A water cannon's nozzle has a 45 mm bore and throws 4,250 L/min at 1 MPa. For smaller supplies the crew needs an insert that cuts this to 1,900 L/min and keeps the jet solid. The nozzle's mouth has an M48 × 2 internal thread, 28 mm deep to the end of its recess, and a flat face 58 mm in diameter. Round it is a shroud with an 86 mm bore, which reaches 25 mm beyond that face and unscrews by hand. Water pushes the insert outward with up to 1.6 kN. Forty a year are needed, for wet and gritty use.

Flow sets the outlet. At 1 MPa water leaves at 44.7 m/s, and a 30 mm bore passes 707 mm² × 44.7 m/s = 1,900 L/min.

The bore narrows from 42 to 30 mm over 31 mm, about 11° a side, and then runs straight for 10 mm to steady the jet. A 45 mm entry would match the nozzle, but it would leave only about 0.3 mm under the thread's root. So I accept a 1.5 mm step there; its effect on the jet is to be tested.

The shank is 26 mm long, 22 mm of thread and 4 mm of relief under the collar, and stops 2 mm short of the recess floor, so the 58 mm collar seats on the nozzle's face. The collar stands out 15 mm, inside the shroud's end. The shroud comes off first to reach it. Once grit jams the thread, neither a wet glove nor a spanner could hold a smooth, round collar. So it has two flats 50 mm apart for a spanner, milled over its front 10 mm, which leaves the seat whole and 10 mm of wall beside the bore. A strap wrench round the nozzle keeps that from turning too.

It is turned from 6061-T6 and anodised black against grit.

The model, in build123d:

```python
"""Jet tip. From its shoulder on the nozzle forward."""

from build123d import *

JET_BORES = (50, 45, 30)
TIP_L = 15
TIP_THREAD = (48, 2, 26)
TIP_FLATS = (50, 10)  # for a spanner: distance across, and length from the front


def outline(*corners):
    """A face through corners (x, y) or (x, y, radius)."""
    with BuildSketch() as face:
        Polygon(*[c[:2] for c in corners], align=None)
        for x, y, radius in (c for c in corners if len(c) > 2):
            fillet(face.vertices().sort_by_distance((x, y, 0))[0], radius)
    return face.sketch


def revolved(*profile, mode=Mode.ADD):
    """Revolves a profile of (radius, z) about Z into the open part."""
    revolve(Plane.XZ * outline(*profile), Axis.Z, mode=mode)


def male_end(thread, z, way):
    """The profile of a thread that starts at a shoulder at z: relief, crest, chamfer."""
    d, pitch, length = thread
    return [(d / 2 - pitch, z), (d / 2 - pitch, z + way * 4), (d / 2, z + way * 4), (d / 2, z + way * (length - 1.5)), (d / 2 - 1.5, z + way * length)]


with BuildPart() as part:
    bore_r = JET_BORES[2] / 2
    revolved((JET_BORES[1] / 2 - 1.5, -TIP_THREAD[2]), *reversed(male_end(TIP_THREAD, 0, -1)), (29, 0), (29, TIP_L - 2), (27, TIP_L), (bore_r, TIP_L), (bore_r, 5))
    across, length = TIP_FLATS
    with Locations(*[(0, side * (across / 2 + 5), TIP_L - length) for side in (-1, 1)]):
        Box(60, 10, TIP_L, align=(Align.CENTER, Align.CENTER, Align.MIN), mode=Mode.SUBTRACT)

result = part.part
```
